- Holds the water that keeps a culture chamber at 90 % humidity or more: at least 1.2 L, with freeboard for carrying.
- Stands on the heated chamber floor, against the back wall. Datum: floor, back wall and centre line.
- An upright duct plate stands 36 mm in front of the back wall. Its outlet should centre the pan. The opening is 147 mm wide at the plate's lower edge, 14 mm above the floor, where it is open below, and widens evenly to 157 mm at 50 mm. From there to 66 mm it is 177 mm wide.
- Air from the duct must pass over the water.
- Condensate drips 21 mm in front of the back wall, 55 mm left of centre, and must fall into the water.
- The chamber is 363 mm deep. The lowest tray hangs down to 85 mm above the floor.
- Slid out full by hand, then carried. No tools.
- 37 °C in use, 121 °C steam for cleaning.
- 3,000 a year.

A pan that is steamed and stands in water all its life should have no seams. It is therefore deep drawn in one piece from 0.8 mm stainless 304, then trimmed and polished.

- **Walls at 8°.** They match the slope of the duct outlet, so the pan centres itself as it slides home, with about 0.5 mm a side. The taper also helps it off the punch.
- **Height 56 mm.** The outlet ends at 66 mm, which leaves 10 mm for air above the rim.
- **Capacity.** Inside, the floor is about 140 x 288 mm. 1.5 L stands some 36 mm deep, with 19 mm of freeboard against slopping.
- **Length 320 mm.** The rear end reaches through the outlet to the back wall, so both the air and the drip meet the water there.
- **Rim 172 x 320 mm, with an 8 mm border.** It stiffens the edge, gives the fingers a hold and passes the wide part of the outlet with 2.5 mm a side.
- **Corners R30 at the mouth, R12 at the floor.** They ease the draw and wipe clean.

The model, in CadQuery:

```python
"""Water pan, drawn upside down: z = 0 is the top of the rim, z = 56 the underside of the floor.
The origin is in the middle of the rim, 160 mm from either end."""

from math import radians, tan
import cadquery as cq

SKIN = 0.8
PAN_WIDTH, PAN_LENGTH, PAN_HEIGHT, PAN_RIM, PAN_SLOPE = 172, 320, 56, 8, 8


def pad(z, width, height, corner, depth, draft=0):
    """A rounded rectangle on a plane, extruded."""
    outline = cq.Sketch().rect(width, height).vertices().fillet(corner)
    return cq.Workplane("XY", origin=(0, 0, z)).placeSketch(outline).extrude(depth, taper=draft)


def foot_of(part):
    """The edges at which the boss stands on the flat."""
    return part.faces("|Z").faces(">Z[1]").val().innerWires()[0].Edges()


def emboss(part, z, size, depth, draft, crest, root, skin):
    """A drawn boss that rises from z, as the punch has it, or one skin further out."""
    grow = skin * tan(radians(45 - draft / 2))
    boss = pad(z + skin, size[0] + 2 * grow, size[1] + 2 * grow, size[2] + grow, depth, draft)
    part = part.union(boss).faces(">Z").edges().fillet(crest + skin)
    return part.newObject(foot_of(part)).fillet(root - skin)


def pan_form(skin):
    form = pad(-5, PAN_WIDTH, PAN_LENGTH, 30 + PAN_RIM, 5 + skin)
    size = (PAN_WIDTH - 2 * PAN_RIM, PAN_LENGTH - 2 * PAN_RIM, 30)
    return emboss(form, 0, size, PAN_HEIGHT - SKIN, PAN_SLOPE, 12, 5, skin)


result = pan_form(SKIN).cut(pan_form(0))
```
